On each of a valve's two 230 V coils, a plug to EN 175301-803 form A needs an earth blade that connects it to the coil's steel frame. Measured from the plug's seat, the blade must stand out 11.5 mm, nominally 6.3 x 0.8 mm; below the seat it is joined to the flat face of a 9 mm wide steel ear, whose top lies 5.5 mm down and whose face is in line with the blade's back, and it must stay above a bobbin flange 13.6 mm down. Resin is moulded round the buried part, the plug's earth core is 1.5 mm², and production takes 100,000 blades a year.

The ear's face is already in line with the blade's back, so a straight flat strip does the job without a bend. It is blanked from C260 brass, which conducts, solders and is stiff enough to be plugged, and then tinned for the contact.

The blade is 22.2 mm long: 11.5 mm above the seat and 10.7 mm below. That gives 5.2 mm of overlap on the ear, or 5.2 × 6.3 = 33 mm² for solder, and leaves 2.9 mm to the bobbin's flange.

The width is the standard's 6.3 mm. The thickness is 0.76 mm against a nominal 0.8 mm, so the grip in customers' plugs has to be tested. The resistance from end to end is about 0.062 × 22.2 / (6.3 × 0.76) = 0.3 mΩ, which is negligible in an earth path. Over the last millimetre the tip narrows by 0.6 mm a side, to lead it into the plug.

The model, in FreeCAD:

```python
"""Earth blade, flat on z = 0: its buried end is at y = 0, the plug's seat at y = 10.7 and the tip toward +y.

SEAT_Z, LUG_Z and TANG_Z are heights above the coil's axis.
"""

import FreeCAD as App
import Part
from FreeCAD import Vector

SEAT_Z = 31.5
BLADE_W = 6.3
BLADE_T = 0.76
BLADE_H = 11.5
LUG_Z = 19.5
TANG_Z = LUG_Z + 1.3
BLADE_L = SEAT_Z + BLADE_H - TANG_Z
BLADE_OUTLINE = [(BLADE_W / 2, 0), (BLADE_W / 2, BLADE_L - 1), (BLADE_W / 2 - 0.6, BLADE_L), (0.6 - BLADE_W / 2, BLADE_L), (-BLADE_W / 2, BLADE_L - 1), (-BLADE_W / 2, 0)]

points = [Vector(x, y, 0) for x, y in BLADE_OUTLINE]
outline = Part.makePolygon(points + points[:1])
blade = Part.Face(outline).extrude(Vector(0, 0, BLADE_T))

result = blade
Part.show(result)
```
